- The swinging arm that presses a tyre's bead off its seat on a tyre changer.
- Datum: the upright hinge axis at the arm's mid-height; distances run along the arm.
- Hinge: a 19.9 mm pin between two ribs 81 mm apart.
- At 260 mm: an upright 44.9 mm swivel, through which a 20 mm piston rod passes. The rod lies 65 degrees to the arm when closed and 41 degrees when open, and carries a 30 mm washer.
- At 405 mm: a 24.9 mm bush across the arm, on which the blade tilts. The blade's ears are 82 mm apart. Its back is curved to 240 mm radius about a line 285 mm beyond the bush. The arm's end must stop it square to the arm and at about 27 degrees upward.
- At 150 mm: an M4 spring anchor on the cabinet side, 26 mm above mid-height.
- Load: the rod pulls with 26.6 kN; the blade presses with 13.7 kN at 455 mm.
- Wet floor; 1,000 a year.

The ribs and ears leave room for a beam 80 mm square, so I use 80 x 80 x 5 mm tube in S355. It needs no welding, only sawing, boring, milling and one tapped hole.

The worst section is at the swivel, where the moment is 13.7 kN x 195 mm = 2.7 kN m. A 45 mm bore and the rod's openings weaken the tube there, and it still bends at only about 140 MPa.

The rod crosses at a slant that changes as the arm swings. Each side wall therefore has a window 84 mm long, shifted 27 mm along the arm in opposite directions. At 34 mm high it also passes the 30 mm washer.

The nose is cut at 12 degrees. Its lower edge projects further and meets the blade when it is square; the upper edge stops it at nearly 27 degrees. No separate stops are needed. The blade's bore is reamed to 25 mm, and the whole arm is zinc plated.

The part in CadQuery (millimetres):

```python
"""Breaker arm."""

from math import radians, tan
import cadquery as cq

BREAKER_Z = 268
ANCHOR_Z = BREAKER_Z + 26
BEAM = 80
BEAM_WALL = 5
BEAM_TAIL = 28
BEAM_NOSE = 444.8
NOSE_MITRE = 12
SWIVEL_Y = -260
BLADE_BOLT = -405
ARM_ANCHOR = (-BEAM / 2, -150, ANCHOR_Z - BREAKER_Z)
SWIVEL_D = 45
BEAM_WINDOWS, WINDOW = [(s, SWIVEL_Y - 27 * s) for s in (-1, 1)], (84, 34)


def make_tube(w, h, wall, length):
    """A square tube with rounded corners, running from the tail towards -y."""
    plane = cq.Workplane("XZ", origin=(0, BEAM_TAIL, 0))
    outer = plane.rect(w, h).extrude(length).edges("|Y").fillet(2 * wall)
    inner = plane.rect(w - 2 * wall, h - 2 * wall).extrude(length).edges("|Y").fillet(wall)
    return outer.cut(inner)


# Side view of the beam, with the mitred nose
rise = BEAM / 2 * tan(radians(NOSE_MITRE))
side = (
    cq.Workplane("YZ")
    .polyline([
        (BEAM_TAIL, -BEAM / 2),
        (BEAM_TAIL, BEAM / 2),
        (-BEAM_NOSE + rise, BEAM / 2),
        (-BEAM_NOSE - rise, -BEAM / 2),
    ])
    .close()
    .extrude(BEAM / 2, both=True)
)
arm = make_tube(BEAM, BEAM, BEAM_WALL, BEAM_TAIL + BEAM_NOSE + BEAM).intersect(side)

# Windows, one in each side wall
for s, y in BEAM_WINDOWS:
    window = cq.Workplane("YZ", origin=(s * BEAM / 2, y, 0)).slot2D(*WINDOW).extrude(-s * BEAM_WALL)
    arm = arm.cut(window)

# Upright bores and the cross bore for the blade bolt
top = cq.Workplane("XY", origin=(0, 0, BEAM / 2))
arm = arm.cut(top.circle(20 / 2).extrude(-BEAM))
arm = arm.cut(top.center(0, SWIVEL_Y).circle(SWIVEL_D / 2).extrude(-BEAM))
arm = arm.cut(cq.Workplane("YZ", origin=(BEAM / 2, BLADE_BOLT, 0)).circle(25 / 2).extrude(-BEAM))

# M4 thread through one wall
arm = arm.cut(cq.Workplane("YZ", origin=ARM_ANCHOR).circle(4 / 2).extrude(BEAM_WALL))

result = arm
```
